- The frame of a robot's head: it carries the sensors on top of the neck.
- Datum: the neck's pivot; x forward, z up.
- Neck post: 14 square, top at z = 78, with an M5 thread in its end.
- Collar: a fixed ball of 63.4 mm radius round the pivot, open at the top, 69 mm across; its foot is at z = 32. The head tilts over it by 25 degrees and turns by 90 degrees each way.
- Lidar: hangs from z = 191, axis at x = 2. Body 54 square, dome down to z = 133, four M3 threads on a 30 mm square. It should see as much of the horizon as possible, above all ahead.
- Camera: rear face at x = 32, centre at z = 238, two M3 threads 21 apart.
- Hood: M3 screws from both sides at x = -30 and 14, z = 195, y = ±48.
- Two sensor cables with plugs go down through the neck.
- Load: the neck drives' peak, 4.8 N m. Snow and frost; 50 a year.

The lidar looks out below its own mounting, so whatever holds that mounting stands in its view. A tube would blind it. I use four struts of 8 mm that curve outward and back; at the dome's height all stand behind its axis, and each hides only 7 to 10 degrees.

Curved struts, a flared neck and a platform in one piece suit powder printing in PA12, which needs no supports. Taken as separate rods, the struts see 4,800 / (4 × 50) = 24 MPa, about half of what the nylon holds.

The rim of the neck's skirt follows the collar ball with about 1 mm of air. But it covers the collar's opening only while the head is upright: at 25 degrees of tilt it leaves a gap of up to 27 mm on the high side, through which snow would fall into the neck. A longer skirt would strike the collar's foot. So a pleated rubber gaiter that gives from 35 to 105 mm closes the gap. It is glued to the shoulder cover round the collar (130 mm across), and I ask that cover's designer to keep the ring clear. Glued to the neck as well, the gaiter would be wrung as the head turns. So its upper lip runs greased in a groove round the neck, as on a ball joint's boot: at z = 80, 4 mm wide and 46 mm across at its floor, which leaves 2 mm of wall to the cables' slot. The lip is stretched over the skirt's rim, 72 mm across, before the head goes onto its post. Foam round the cables closes their slot. Inside, a square socket 8 deep keeps the frame from turning on the post, and one M5 screw holds it. A 12 mm hole in the 8 mm platform lets the driver reach that screw before the lidar is fitted. An upright behind the camera has a thick foot. The hood's screws get threaded inserts, and a slot behind the post passes the cables.

CAD program (FreeCAD, mm):

```python
"""Head frame. The flared neck, four struts, and the platform that carries the sensors."""

import math
import FreeCAD as App
import Part
from FreeCAD import Vector

CLEARANCE = {2: 2.4, 2.5: 2.9, 3: 3.4, 4: 4.5, 5: 5.5, 6: 6.6, 8: 9}
CAP_HEAD = {2: 3.8, 2.5: 4.5, 3: 5.5, 4: 7, 5: 8.5, 6: 10}  # ISO 4762
COLLAR_BALL = 63.5
COLLAR_OPENING = 34
NECK_POST = 14
NECK_TOP = 90
GAITER_GROOVE = (46, 4, 80)  # across its floor, wide, z of its middle
PLATFORM_Z, PLATFORM_HALF, STRUT = 191, 48, 8
STRUTS = (((0, 13, 84), (-8, 30, 107), (-17, 42, 132), (-19, 43, 164), (-19, 42, 193)), ((-11, 8, 84), (-33, 25, 107), (-49, 37, 132), (-50, 38, 164), (-46, 38, 193)))
HOOD_SCREW_X = (-30, 14)
LIDAR_X = 2
LIDAR_SCREWS = 30
HEAD_CAMERA = (20, 42, 24)
HEAD_CAMERA_AT = (32, 238)
X, Y, Z = Vector(1, 0, 0), Vector(0, 1, 0), Vector(0, 0, 1)


def polar(radius, angle):
    return radius * math.cos(math.radians(angle)), radius * math.sin(math.radians(angle))


def grid_of(at, long, wide):
    return [at + Vector(i * long / 2, j * wide / 2, 0) for i in (-1, 1) for j in (-1, 1)]


def outline(circles):
    """The face inside a band that runs anticlockwise round circles (u, v, radius): a negative radius is a hollow, none a corner."""
    circles = [(Vector(c[0], c[1], 0), c[2] if len(c) > 2 else 0) for c in circles]
    runs, edges = [], []
    for (p, r), (q, s) in zip(circles, circles[1:] + circles[:1]):
        angle = math.degrees(math.atan2((q - p).y, (q - p).x) - math.acos((r - s) / (q - p).Length))
        runs.append((p + Vector(*polar(r, angle), 0), q + Vector(*polar(s, angle), 0), angle))
    for k, (p, r) in enumerate(circles):
        (_, start, come), (end, onward, go) = runs[k - 1], runs[k]
        if r:
            sweep_angle = (go - come) % 360 if r > 0 else -((come - go) % 360)
            middle = p + Vector(*polar(r, come + sweep_angle / 2), 0)
            edges.append(Part.Arc(start, middle, end).toShape())
        edges.append(Part.LineSegment(end, onward).toShape())
    return Part.Face(Part.Wire(edges))


def oblong(u0, u1, v0, v1, r=0):
    return (u0 + r, v0 + r, r), (u1 - r, v0 + r, r), (u1 - r, v1 - r, r), (u0 + r, v1 - r, r)


def slab(start, end, circles):
    """Extrudes an outline along z, from start to end."""
    face = outline(list(circles))
    face.translate(Vector(0, 0, start))
    return face.extrude(Vector(0, 0, end - start))


def holes(points, diameter, depth, normal=Z):
    """Cylinders that go down from points on a face, against its normal."""
    return [Part.makeCylinder(diameter / 2, depth, point, normal * -1) for point in points]


def counterbored(seats, thread, depth, above):
    """Holes for cap screws whose heads bear at seats."""
    return holes(seats, CLEARANCE[thread], depth) + holes(seats, CAP_HEAD[thread] + 0.5, above, Z * -1)


POST_TOP = NECK_TOP - 12

height, radius = polar(COLLAR_BALL + 1, COLLAR_OPENING)
camera_x, camera_z = HEAD_CAMERA_AT

flare = Part.Arc(Vector(radius, 0, height), Vector(27, 0, 72), Vector(23, 0, NECK_TOP)).toShape()
inside = Part.makePolygon([Vector(x, 0, z) for x, z in ((23, NECK_TOP), (0, NECK_TOP), (0, POST_TOP - 8), (24.5, POST_TOP - 8), (radius - 3.5, height + 2.4), (radius, height))])
neck = Part.Face(Part.Wire([flare] + inside.Edges)).revolve(Vector(0, 0, 0), Z, 360)

# the gaiter's lip runs here as the head turns
floor, wide, middle = GAITER_GROOVE
groove_base = Vector(0, 0, middle - wide / 2)
groove = Part.makeCylinder(floor / 2 + 5, wide, groove_base).cut(Part.makeCylinder(floor / 2, wide, groove_base))
neck = neck.cut(groove)

struts = []
for way in (1, -1):
    for points in STRUTS:
        curve = Part.BSplineCurve()
        curve.interpolate([Vector(x, way * y, z) for x, y, z in points])
        path = curve.toShape()
        begin = path.FirstParameter
        ring = Part.Circle(path.valueAt(begin), path.tangentAt(begin), STRUT / 2).toShape()
        struts.append(Part.Wire([path]).makePipeShell([Part.Wire([ring])], True, False))

platform = slab(PLATFORM_Z, PLATFORM_Z + 8, [(-45, -36, 8), (-32, 8 - PLATFORM_HALF, 8), (18, 8 - PLATFORM_HALF, 8), (30, -24, 6), (30, 24, 6), (18, PLATFORM_HALF - 8, 8), (-32, PLATFORM_HALF - 8, 8), (-45, 36, 8)])
camera_wall = slab(-27, 27, [(camera_x - 5, PLATFORM_Z), (camera_x + 10, PLATFORM_Z + 3, 3), (camera_x + 15, camera_z - 18, 3), (camera_x, camera_z - 15), (camera_x, camera_z + 10), (camera_x - 5, camera_z + 10)])
camera_wall.rotate(Vector(0, 0, 0), X, 90)

frame = neck.multiFuse(struts + [platform, camera_wall]).removeSplitter()

cuts = [slab(PLATFORM_Z, PLATFORM_Z + 8, oblong(-44, -27, -28, 28, 6))]
cuts.append(slab(POST_TOP - 9, POST_TOP, oblong(*(way * (NECK_POST / 2 + 0.15) for way in (-1, 1, -1, 1)))))
cuts += counterbored([Vector(0, 0, POST_TOP + 6)], 5, 6, 8)
cuts += holes([Vector(0, 0, PLATFORM_Z + 8)], 12, 8)  # the driver reaches the neck's screw
cuts.append(slab(POST_TOP - 12, NECK_TOP + 1, oblong(-20.5, -11.5, -7, 7, 4)))  # sensor cables, with their plugs
cuts += holes(grid_of(Vector(LIDAR_X, 0, PLATFORM_Z + 8), LIDAR_SCREWS, LIDAR_SCREWS), CLEARANCE[3], 8)
cuts += holes([Vector(camera_x, way * HEAD_CAMERA[1] / 4, camera_z) for way in (1, -1)], CLEARANCE[3], 8, X)
for way in (1, -1):
    hood_screws = [Vector(x, way * PLATFORM_HALF, PLATFORM_Z + 4) for x in HOOD_SCREW_X]
    cuts += holes(hood_screws, 4, 7, Y * way)

for tool in cuts:
    frame = frame.cut(tool)

result = frame.removeSplitter()
Part.show(result)
```
